- Holds an optical turbidity sensor under a buoy and keeps daylight out of its light path.
- Datum: underside of the plate that it hangs from.
- Plate: 12 thick, with a bore of 21. An M5 set screw presses from the side at half thickness.
- Sensor: cap 30 across and 10 high, body 22 across, 34 long in all. Its light path is in the last 11.
- The sensor's lead ends in a plug 14.5 across, which can't be taken off.
- The space behind the sensor is to be filled with resin.
- Water must reach the light path, and trapped air must get out.
- Free room below the plate: 50 across, 120 long. In the first 6, the washer and head of a screw beside it leave only 45 across.
- Under water all year. 80 a year.

Stray light is the enemy, so the shade is black ASA, printed solid. The sensor goes in from below, plug first, which sets the neck: a bore of 15.6 passes the 14.5 plug, and an outside of 20.4 fits the plate's bore of 21. That leaves a wall of 2.4 for the set screw to bear on. The neck stands 6 above the plate.

Below the plate the body is 35 across and 70 long. The sensor's cap sits 18 down in a bore of 30.4, so the sensor ends at 52 and the rim reaches 18 beyond it.

Two round holes of 3, centred 30 below the plate, open close under the sensor's cap. They let the air out, and water comes in by the mouth. Holes so small, and the 45° slope between neck and bore, print without support with the shade standing on its mouth. Resin then fills the neck and grips the lead.

Larger windows would let daylight in. Light that falls at 45° past a window's foot 41 below the plate would meet the sensor at 46, which is 5 into its light path. Even a hole of 4 under the cap would let light that comes in aslant graze the sensor's side below 43. Through a hole of 3, the steepest light meets the sensor at 37, and light that grazes its side does so above 39. Both fall short of the light path at 41.

The model, in CadQuery:

```python
"""Turbidity shade. z = 0 is the top of the plate, 12 above the brief's datum, and z points up."""

import cadquery as cq

PROBE_HEADS = {"oxygen": 16.4, "conductivity": 15.4, "temperature": 15.4, "turbidity": 20.4}  # diameters where they are clamped
PROBE_PROUD = 6
HOLDER_T = 12
SHADE_D, SHADE_L, SHADE_SEAT, TURBIDITY_CAP_D = 35, 70, 18, 30
SHADE_BORE = 15.6  # the neck passes the probe's plug, and is then potted


def turned(*points):
    """A body of revolution about z, from its (radius, height) outline."""
    return cq.Workplane("XZ").polyline(points).close().revolve(360, (0, 0), (0, 1))


neck, r, bore, seat, end = PROBE_HEADS["turbidity"] / 2, SHADE_D / 2, TURBIDITY_CAP_D / 2 + 0.2, -HOLDER_T - SHADE_SEAT, -HOLDER_T - SHADE_L
shade = turned((SHADE_BORE / 2, PROBE_PROUD), (neck - 0.6, PROBE_PROUD), (neck, PROBE_PROUD - 0.6), (neck, -HOLDER_T), (r - 4, -HOLDER_T), (r, -HOLDER_T - 4), (r, end),
               (bore, end), (bore, seat - 0.2), (SHADE_BORE / 2, seat + (TURBIDITY_CAP_D - SHADE_BORE) / 2))
# holes that let the air out, close under the sensor's cap and too small to light its path
vents = cq.Workplane("YZ").center(0, seat - 12).circle(3 / 2).extrude(SHADE_D, both=True)

result = shade.cut(vents)
```
